A cross-flow impeller in an aquarium pump needs a housing that guides the water and that the user turns by hand to aim the jet. Lengths count from the motor's middle. Angles run anticlockwise, seen from the pump's outer end, as the impeller turns.

- Impeller: 24 mm across, vanes from 41 to 126, end discs from 39 to 128. The vanes taper: 23.9 mm across their tips at mid-length, 23.2 mm at the ends.
- Inner support: spigot of 27.8 mm diameter, 30 to 37, with a rubber ring at 33.5 that stands to 28.5 mm and wants about 10% squeeze of its 1.5 mm cord.
- Outer support: socket of 29 mm diameter, 131.5 to 137.3.
- A separate ABS intake grid, 84.7 mm long and 30.8 mm across its curve, fills 51 to 129 degrees.
- The jet leaves near 0 degrees.
- A flat deck lies 22.5 mm from the axis; a full turn must be free.
- No 8 mm rod may enter.
- Must be told from its opposite-hand partner.
- Salt water; 30,000 a year.

A plain grid would let the impeller stir the water in circles. The cage needs a tongue and a curved wall to hold the vortex still.

I mould it in ABS over one long core, with side slides for the openings; ABS also welds to the grid. A second window row, from 136 to 205 degrees, adds intake. The outlet runs from −60 degrees, at the curved wall's tip, to 19. At 28 degrees a bead in the bore comes within 1.1 to 2.0 mm of the vane tips and stops backflow. Opposite, the wall draws away to about 4 mm and runs on as an 8 mm guide. Its corner sweeps 19.8 mm, clear of the deck.

Both rows have twelve openings 5.5 mm wide at 6.9 mm pitch. The bore tapers for the core; at the ring it is 28.2 mm, an 11% squeeze. A 28.8 mm journal turns in the outer socket. One tick marks the hand.

The part in CadQuery (millimetres):

```python
"""Left cage. It is drawn as its opposite hand and mirrored in the last line, so an angle a in this program ends up at 180 - a."""

import math
import cadquery as cq

DRAFT, FINE_DRAFT = 1, 0.55
LEFT_TICKS = 1
DRUM_AT = 83.5
DRUM_L = 85
DRUM_R = 12
DRUM_FROM, DRUM_TO = DRUM_AT - DRUM_L / 2, DRUM_AT + DRUM_L / 2
CAGE_R, CAGE_FROM, CAGE_TO, CAGE_END, CAGE_BORE, COLLAR_R, JOURNAL_R = 15.4, 30.4, 130.6, 136.5, 14.1, 16, 14.4
WINDOWS, WINDOW_PITCH, WINDOW_W = 12, 6.9, 5.5
INLET, OUTLET = (335, 404), (161, 221)
SCROLL_AT, SCROLL_R, SCROLL_WALL, SCROLL_SWEEP, GUIDE_L = (-1, -2.5), 13.5, 1.6, 44, 8
TONGUE_R, TONGUE_ANGLE, NOSE_BEAD = 13.6, 152, (2, 3)
OPENING = (51, 129)
LIP_R, LIP_ANGLE = 16.4, 131


def polar(r, angle):
    return r * math.cos(math.radians(angle)), r * math.sin(math.radians(angle))


def section(*points):
    """A half section of (r, z) points, to be revolved about z."""
    return cq.Workplane("XZ").polyline(points).close()


def ring(inner, outer, z0, z1):
    return section((inner, z0), (outer, z0), (outer, z1), (inner, z1))


def sector(outline, start, end):
    return outline.revolve(end - start, (0, 0, 0), (0, 1, 0)).rotate((0, 0, 0), (0, 0, 1), start)


def window_row(start, end):
    """What is cut away for a row of windows; the bars between them lie a little below the skin."""
    w, half = WINDOW_W / 2, (WINDOWS - 1) / 2 * WINDOW_PITCH
    window = sector(section((DRUM_R, 0.15 - w), (LIP_R, -w - 0.05), (LIP_R, w + 0.05), (DRUM_R, w - 0.15)), start, end)
    row = sector(ring(CAGE_R - 0.1, LIP_R, DRUM_AT - half, DRUM_AT + half), start, end)
    for k in range(WINDOWS):
        row = row.union(window.translate((0, 0, DRUM_AT - half + k * WINDOW_PITCH)))
    return row


def cage_bore():
    """Drafted, with a lead-in for the friction ring."""
    taper = (CAGE_END - CAGE_FROM) * math.tan(math.radians(FINE_DRAFT))
    return section((0, CAGE_FROM), (CAGE_BORE + 0.4, CAGE_FROM), (CAGE_BORE, CAGE_FROM + 1), (CAGE_BORE - taper, CAGE_END), (0, CAGE_END))


def scroll_plan(wall, sweep, guide, corner):
    """An arc that draws away from the impeller toward the outlet, and runs on as a straight guide."""

    def on_arc(angle):
        x, y = polar(SCROLL_R + wall, 270 + DRAFT + angle)
        return SCROLL_AT[0] + x, SCROLL_AT[1] + y

    return (
        cq.Workplane("XY")
        .moveTo(*on_arc(sweep))
        .threePointArc(on_arc(sweep / 2), on_arc(0))
        .line(*polar(guide, 180 + DRAFT))
        .lineTo(*corner)
        .lineTo(0, 0)
        .close()
    )


def curved_wall():
    plan = scroll_plan(SCROLL_WALL, 90, GUIDE_L, polar(CAGE_R - 1, OUTLET[1]))
    return (
        cq.Workplane("XZ", origin=(0, 0, DRUM_AT))
        .rect(2 * LIP_R, DRUM_L)
        .extrude(2 * LIP_R, taper=DRAFT)
        .intersect(plan.extrude(CAGE_END))
    )


def outlet_ways():
    """What is cut away between the outlet's ribs, from the tongue to the curved wall."""
    half = (WINDOWS - 1) / 2 * WINDOW_PITCH
    plan = scroll_plan(0, SCROLL_SWEEP, 2 * LIP_R, polar(2 * LIP_R, OUTLET[0]))
    return (
        cq.Workplane("YZ", origin=(-LIP_R, 0, DRUM_AT))
        .rarray(1, WINDOW_PITCH, 1, WINDOWS)
        .rect(3 * LIP_R, WINDOW_W)
        .extrude(2 * LIP_R, taper=FINE_DRAFT)
        .intersect(plan.extrude(CAGE_END))
        .union(sector(ring(CAGE_R - 0.1, LIP_R, DRUM_AT - half, DRUM_AT + half), *OUTLET))
    )


def handed_cage(ticks):
    """Water enters by the inlet windows and the welded grid, and leaves between the curved wall and the lipped tongue, which hold the vortex in place."""
    cage = section(
        (0, CAGE_FROM), (CAGE_R + 0.2, CAGE_FROM), (CAGE_R + 0.2, DRUM_FROM - 2), (CAGE_R, DRUM_FROM - 1), (CAGE_R, DRUM_TO + 0.5), (COLLAR_R, DRUM_TO + 2),
        (COLLAR_R, CAGE_TO - 0.15), (JOURNAL_R, CAGE_TO), (JOURNAL_R, CAGE_END - 1), (JOURNAL_R - 0.6, CAGE_END), (0, CAGE_END),
    ).revolve(360, (0, 0, 0), (0, 1, 0))
    lip = (
        cq.Workplane("XY", origin=(0, 0, DRUM_AT))
        .polyline([polar(CAGE_R - 0.5, OPENING[1] + 1), polar(LIP_R, LIP_ANGLE), polar(LIP_R - 0.2, LIP_ANGLE + 12), polar(CAGE_R - 0.2, OUTLET[0] - 2)])
        .close()
        .extrude(DRUM_L / 2 + 3, both=True)
    )
    cage = cage.union(lip).union(curved_wall())

    # a bead in the bore brings the tongue up to the vanes
    bead_l = CAGE_END - DRUM_FROM
    bead = (
        section((0, 0), (NOSE_BEAD[0], 0), (NOSE_BEAD[1], bead_l), (0, bead_l))
        .revolve(360, (0, 0, 0), (0, 1, 0))
        .translate((*polar(TONGUE_R + NOSE_BEAD[0], TONGUE_ANGLE), DRUM_FROM))
    )
    cage = cage.cut(cage_bore().revolve(360, (0, 0, 0), (0, 1, 0)).cut(bead))

    cage = cage.cut(window_row(*INLET)).cut(outlet_ways())
    cage = cage.cut(sector(section((DRUM_R, DRUM_FROM + 0.1), (LIP_R, DRUM_FROM - 0.1), (LIP_R, DRUM_TO + 0.1), (DRUM_R, DRUM_TO - 0.1)), *OPENING))
    for k in range(ticks):
        cage = cage.cut(sector(ring(CAGE_R - 0.1, LIP_R, CAGE_FROM + 1.5, CAGE_FROM + 4.5), 102 - 7 * k, 106 - 7 * k))  # index mark
    return cage


result = handed_cage(LEFT_TICKS).mirror("YZ")
```
